We need the main lengthwise member of a tracked chassis's side frame, 200 a year. Datum: the middle of the wheel row, on the member's own axis.

- Two cross members, 80 wide, are welded on top at 275 mm ahead and behind.
- Wheel housings reach up to 36 mm below the axis at ±125 and ±375; a roller housing comes down to 53 mm above it at 0.
- Wheel discs turn 55 mm to each side. A 15.88 mm plate must fit between the member's inner side and the discs.
- Sprocket teeth reach to 444 mm behind the datum; a 6.35 mm plate closes that end.
- A 59 mm square slider enters from the front, guided by a 19.05 mm plate there whose outer face lies at 469. A groove 19.05 mm wide and 1 mm deep runs along the middle of the slider's underside, to make room for a weld bead inside the member. A 16 mm stop sleeve crosses the member at 250 ahead.

The worst bending is 1.8 kN m, at the rear cross member. It works in mud and is hosed down.

The slider has to run inside, so the member is a tube. Square S355 tube of 70 × 70 × 4 leaves a 62 mm bore round the 59 mm slider. Its half width of 35 plus the 15.88 plate comes to 50.9 mm, 4 mm short of the discs. In height it clears the wheel housings by 1 mm.

The slider has only 1.5 mm of room on each side, which the tube's inner weld bead can fill. So the tube is laid seam down, with the bead under the slider's groove, and the drain holes are drilled in the wall that has the seam.

The section modulus is about 20,600 mm³, so 1.8 kN m gives 87 MPa. At the edge of the rear drain hole it can reach some 240 MPa locally, still under the steel's yield.

It is sawn from 422 behind to 450 ahead, 872 mm long. That leaves 16 mm between the rear plate and the sprocket's teeth, and puts the front plate's outer face at 469.

The only other work is drilling. A 16.5 mm hole passes the stop sleeve through both side walls, at mid-height where bending stress is lowest. Two 6 mm holes in the underside vent the tube and let water out.

The model, in CadQuery:

```python
"""Side beam."""

import cadquery as cq

BEAM = 70
BEAM_WALL = 4
BEAM_R = 8
BEAM_REAR = -422
BEAM_FRONT = 450
DRAIN_D, DRAIN_FROM_END = 6, 120  # the two underside holes, and how far the rear one lies from the tube's rear end
BEAM_DRAIN_YS = (BEAM_REAR + DRAIN_FROM_END, 0)
STOP_Y = 250
STOP_HOLE = 16.5

beam = (
    cq.Workplane("XZ", origin=(0, BEAM_REAR, 0))
    .rect(BEAM, BEAM)
    .extrude(BEAM_REAR - BEAM_FRONT)
    .edges("|Y")
    .fillet(BEAM_R)
    .faces("<Y or >Y")
    .shell(-BEAM_WALL)
)
stop_hole = (
    cq.Workplane("YZ")
    .center(STOP_Y, 0)
    .circle(STOP_HOLE / 2)
    .extrude(BEAM, both=True)
)
drains = (
    cq.Workplane("XY")
    .pushPoints([(0, y) for y in BEAM_DRAIN_YS])
    .circle(DRAIN_D / 2)
    .extrude(-BEAM)
)

result = beam.cut(stop_hole).cut(drains)
```
